- The arm reaches out from a fuel cell case to one of the four rubber isolators that carry it in a truck or bus.
- Datum: the case wall's face, on the arm's centre line, level with the isolator's top. x points out, y along the wall, z up.
- At the case: an 8 mm steel plate, whose outer face is at x 8, y ±65, z −8 to 108.
- At the isolator: a flat top 72 mm across at z 0, with an M12 thread on the axis x 62, y 0.
- The M12 screw comes from above, through a spacer tube 25 mm across and 50 mm long that stands on the arm.
- Load at the isolator: 2.4 kN up or down, as the front two of four isolators bear 60 % of about 160 kg (estimates) at 5 g.
- Exposed to spray, salt and constant vibration.
- Needed: 1,200 a year.

A flat tongue would be too weak. At the plate the moment is 2,400 × (62 − 8) = 130 N m, and a strip of 72 × 6 mm would see 130,000 / 432 = 300 MPa, above the 235 MPa yield of S235. So I fold up both sides into a U.

- **Process:** 6 mm S235 is cut by laser and formed in a U die, with 9 mm inside radii. It is then drilled, welded to its plate and coated.
- **Open top:** the spacer tube and screw go in from above. The 60 mm between the legs leaves room round the 25 mm tube.
- **Floor:** 72 mm wide over its bends, of which 42 mm lies flat on the isolator. It ends at x 102, just past the isolator's edge at x 98. The hole is 13.5 mm for M12.
- **Legs:** 102 mm high at the plate, for a long weld where the moment is greatest. They slope down to 66 mm at x 36, where only 62 N m is left.

The model, in build123d:

```python
"""Mount arm."""

import math
from build123d import *

X, Y, Z = Vector(1, 0, 0), Vector(0, 1, 0), Vector(0, 0, 1)
CUT = Mode.SUBTRACT
FRAME_HALF = 330
POST_W = 40
LEG_CORNER = 8
MOUNT_X = FRAME_HALF - POST_W / 2
BRACKET_W = 72
BRACKET_T = 6
BRACKET_PLATE = 8
ARM_L, ARM_H = 102, 102
ARM_EDGE = [(22, ARM_H), (36, 66, 6), (ARM_L, 66, LEG_CORNER)]
BEND_RATIO = 1.5  # inside radius, in walls
CASE_HALF = 248


def facing(at, way):
    return Plane(origin=at, z_dir=way).location


def plane_at(axis, level):
    """The sketch plane across an axis. Its sizes are (y, z) across X, (x, z) across Y and (x, y) across Z."""
    return {"X": Plane.YZ.offset(level), "Y": Plane.XZ.offset(-level), "Z": Plane.XY.offset(level)}[axis]


def prism(axis, corners, span, mode=Mode.ADD, grow=0, taper=0):
    """An outline of corners (u, v) or (u, v, radius), extruded over the span."""
    with BuildSketch(plane_at(axis, span[0])) as outline:
        with BuildLine():
            Polyline([c[:2] for c in corners], close=True)
        make_face()
        for u, v, radius in (c for c in corners if len(c) > 2 and c[2]):
            fillet(outline.vertices().sort_by_distance((u, v))[0], radius)
        if grow:
            offset(amount=grow)
    way = {"X": X, "Y": Y, "Z": Z}[axis] * math.copysign(1, span[1] - span[0])
    extrude(outline.sketch, abs(span[1] - span[0]), dir=way, taper=taper, mode=mode)


def about(middle, size):
    return middle - size / 2, middle + size / 2


def bosses(points, way, d, length, mode=Mode.ADD):
    with Locations(*[facing(p, way) for p in points]):
        Cylinder(d / 2, length, align=(Align.CENTER, Align.CENTER, Align.MIN), mode=mode)


def bores(points, way, d, depth):
    bosses(points, way, d, depth, CUT)


def bore(at, way, d, depth):
    bores([at], way, d, depth)


def channel(xs, width, height, wall):
    """A folded U along x, open upward."""
    w, r = width / 2, BEND_RATIO * wall
    prism("X", [(-w, height), (-w, 0, r + wall), (w, 0, r + wall), (w, height), (w - wall, height), (w - wall, wall, r), (wall - w, wall, r), (wall - w, height)], xs)


CLEARANCE = {3: 3.4, 4: 4.5, 5: 5.5, 6: 6.6, 8: 9, 10: 11, 12: 13.5}

with BuildPart() as arm:
    channel((BRACKET_PLATE, ARM_L), BRACKET_W, ARM_H, BRACKET_T)
    prism("Y", [*ARM_EDGE, (ARM_L, 0), (ARM_L + 1, 0), (ARM_L + 1, ARM_H)], about(0, BRACKET_W), CUT)
    bore((MOUNT_X - CASE_HALF, 0, 0), Z, CLEARANCE[12], BRACKET_T)

result = arm.part
```
